Two equal spur gears in the side of a robot's wrist, module 2 with 28 teeth and 14 mm wide, stand 110 mm apart and must turn the same way. The gear wanted here links them from the midpoint, running on a 15 × 32 × 9 ball bearing whose inner ring stands still on a pin. Each mesh passes 625 N at peak and runs at up to 13 m/s in oil, in both directions; the oil room is 63 mm wide and 20 mm deep. Plan on 300 a year, and note that we cannot finish teeth after hardening ourselves.

A centre distance of 55 mm with 28 teeth on the mate leaves 27 teeth at module 2. The tip circle is 58 mm, which clears the oil room by 2.5 mm a side. The width matches the mates at 14 mm.

Every tooth is loaded on both flanks in each turn, so the gear is case hardened 16MnCr5. At 13 m/s the distortion from hardening would be heard and felt. The hob therefore leaves 0.04 mm a side, the bore is ground, and a gear shop hones the flanks from that bore.

The bearing's turning outer ring is the tight one, in a seat 0.011 mm under size. It rests on a 2 mm lip and is held by a circlip in a 33.7 mm groove. Between that groove and the tooth roots, 7.6 mm of metal remains.

The model, in FreeCAD:

```python
"""Idler gear."""

import math
import FreeCAD as App
import Part
from FreeCAD import Vector

UP = Vector(0, 0, 1)
BEARING_FIT = 0.011


def polar(radius, angle):
    return Vector(radius * math.cos(math.radians(angle)), radius * math.sin(math.radians(angle)), 0)


def bearing_seat(name):
    """The middle of M7."""
    return round(BEARINGS[name][1] - BEARING_FIT, 3)


module, teeth, width, bore = 2, 27, 14, 32
BACKLASH = 0.12
BEARINGS = {"6002": (15, 32, 9)}  # the ball bearings have the wider clearance C3, as their tight seats take 0.009 to 0.017 of it
CIRCLIP_GROOVE, CIRCLIP_THICKNESS = 33.7, 1.2  # DIN 472 in a bore
CIRCLIP_PLAY = 0.1

SIDE_GEAR_FROM = 14
IDLER_LIP = 2
IDLER_BEARING = SIDE_GEAR_FROM + IDLER_LIP
IDLER_CIRCLIPS = IDLER_BEARING + BEARINGS["6002"][2]


def lathe_section(size=0.6):
    """The half section of a turned piece, with its chamfers and grooves."""
    outside = module * (teeth + 2) / 2
    # its bearing sits in an M7 bore, between a lip and a circlip
    lip = (bore - 4) / 2
    seat = bearing_seat("6002") / 2
    groove = CIRCLIP_GROOVE / 2
    start = IDLER_CIRCLIPS - SIDE_GEAR_FROM
    end = start + CIRCLIP_THICKNESS + CIRCLIP_PLAY
    corners = [
        (outside - size, 0), (outside, size), (outside, width - size), (outside - size, width),
        (seat + size, width), (seat, width - size),
        (seat, end), (groove, end), (groove, start), (seat, start),
        (seat, IDLER_LIP), (lip + size, IDLER_LIP), (lip, IDLER_LIP - size),
        (lip, size), (lip + size, 0),
    ]
    points = [Vector(r, 0, z) for r, z in corners]
    return Part.Face(Part.makePolygon(points + points[:1]))


def half_tooth(radius):
    """Half the angle that a tooth spans at that radius."""
    pitch, pressure = module * teeth / 2, math.radians(20)
    here = math.acos(min(pitch * math.cos(pressure) / radius, 1))
    return math.degrees((math.pi * module / 2 - BACKLASH) / (2 * pitch) + math.tan(pressure) - pressure - math.tan(here) + here)


def tangent_arc(start, end, tangent):
    """The arc that leaves start along the unit vector tangent and ends at end."""
    chord = end - start
    length = chord.Length
    toward = tangent + chord * (1 / length)
    middle = start + toward * (length / toward.Length ** 2)
    return Part.Arc(start, middle, end).toShape()


def tooth_gaps():
    pitch, half = module * teeth / 2, 180 / teeth
    root = pitch - 1.25 * module
    radii = [pitch + module * k for k in (-0.85, -0.4, 0, 0.5, 1.1)]
    flank = [(radius, half - half_tooth(radius)) for radius in radii]
    edges = []
    for side in (1, -1):
        points = [polar(radius, side * angle) for radius, angle in flank]
        curve = Part.BSplineCurve()
        curve.interpolate(points)
        rise = curve.toShape()
        tangent = rise.tangentAt(rise.FirstParameter) * -1
        edges += [rise, tangent_arc(points[0], polar(root, side * flank[0][1] * 0.35), tangent)]
    edges.append(Part.makeLine(polar(root, flank[0][1] * 0.35), polar(root, -flank[0][1] * 0.35)))
    edges.append(Part.makeLine(polar(*flank[-1]), polar(flank[-1][0], -flank[-1][1])))
    gap = Part.Face(Part.Wire(Part.sortEdges(edges)[0])).extrude(UP * width)
    return [gap.rotated(Vector(), UP, half + i * 360 / teeth) for i in range(teeth)]


# the seam of the turned blank lies in a tooth gap
blank = lathe_section().revolve(Vector(), UP, 360).rotated(Vector(), UP, 180 / teeth)
wheel = blank.cut(tooth_gaps())

result = wheel
Part.show(result)
```
